Under an indoor cart, two copper charging contacts must be held and insulated from the steel floor plate, whose underside is 37 mm above the ground; nothing hard may come lower than 25 mm. The contacts are 130 × 30 mm, 4.76 mm thick with 7 mm corners, lie lengthwise with centres 64 mm apart, and each is clamped by two M5 screws at ±45 mm through copper bushes with 12 mm necks 4.2 mm long, which pass up through 32 mm holes in the floor. The floor has M4 threads at (±60, ±59) from the middle between the contacts, up to 50 A flows at 48 V, and 400 sets are built a year.

The insulator must keep its shape under screws and sliding contacts and take up little water from a damp floor. Acetal does that and mills cleanly from plate, which suits 400 pieces without a mould.

The block is 150 × 140 × 7 mm. Two pockets 3 mm deep hold the contacts with 0.3 mm of play all round, so they cannot turn or slide when the charger's contacts rub along them. The copper still stands 1.8 mm proud and ends 28 mm above the ground.

Above each contact 4 mm of plastic remains. The bush neck is 0.2 mm longer, so the screws clamp copper on copper and the joint cannot loosen as plastic creeps. Holes of 12.5 mm pass the necks.

Between the contacts lie 33 mm of plastic. The block covers the floor's large holes and is bedded in sealant, held by four countersunk M4 screws that leave nothing standing below it.

The part in FreeCAD (millimetres):

```python
"""Charging block. Insulates the pads from the floor plate, on which it is bedded in sealant; z = 0 lies on the plate's underside, and z points down to the ground."""

import FreeCAD as App
import Part
from FreeCAD import Vector

CLEAR = {3: 3.4, 4: 4.5, 5: 5.5, 6: 6.6, 8: 9, 16: 17}  # ISO 273 clearance holes
PAD_Y = 32
PAD_L = 130
PAD_W = 30
PAD_SCREWS = (-45, 45)
PAD_SINK = 3
BLOCK_L, BLOCK_W, BLOCK_T = 150, 140, 7
PAD_BUSH_HOLE = 12.5
BLOCK_SCREWS = [(x, y) for x in (60, -60) for y in (59, -59)]
SIDES = (1, -1)


def rod(d, z0, z1, points=((0, 0),)):
    """Upright cylinders."""
    return [Part.makeCylinder(d / 2, z1 - z0, Vector(x, y, z0)) for x, y in points]


def block(length, width, z0, z1, points=((0, 0),)):
    """Upright boxes."""
    return [
        Part.makeBox(length, width, z1 - z0, Vector(x - length / 2, y - width / 2, z0))
        for x, y in points
    ]


def countersinks(d, places):
    """Through holes for ISO 10642 screws."""
    r, head_r = CLEAR[d] / 2, 1.12 * d
    depth = head_r - r  # 90 degree countersink
    tools = []
    for x, y, z in places:
        tools.append(Part.makeCylinder(r, z, Vector(x, y, 0)))
        tools.append(Part.makeCone(r, head_r, depth, Vector(x, y, z - depth)))
    return tools


insulator = block(BLOCK_L, BLOCK_W, 0, BLOCK_T)[0]
for pocket in block(PAD_L + 0.6, PAD_W + 0.6, BLOCK_T - PAD_SINK, BLOCK_T, [(0, PAD_Y), (0, -PAD_Y)]):
    corners = [e for e in pocket.Edges if e.BoundBox.ZLength > PAD_SINK / 2]
    insulator = insulator.cut(pocket.makeFillet(7.3, corners))
for tool in rod(PAD_BUSH_HOLE, 0, BLOCK_T, [(x, s * PAD_Y) for x in PAD_SCREWS for s in SIDES]):
    insulator = insulator.cut(tool)
for tool in countersinks(4, [(x, y, BLOCK_T) for x, y in BLOCK_SCREWS]):
    insulator = insulator.cut(tool)

result = insulator.removeSplitter()
Part.show(result)
```
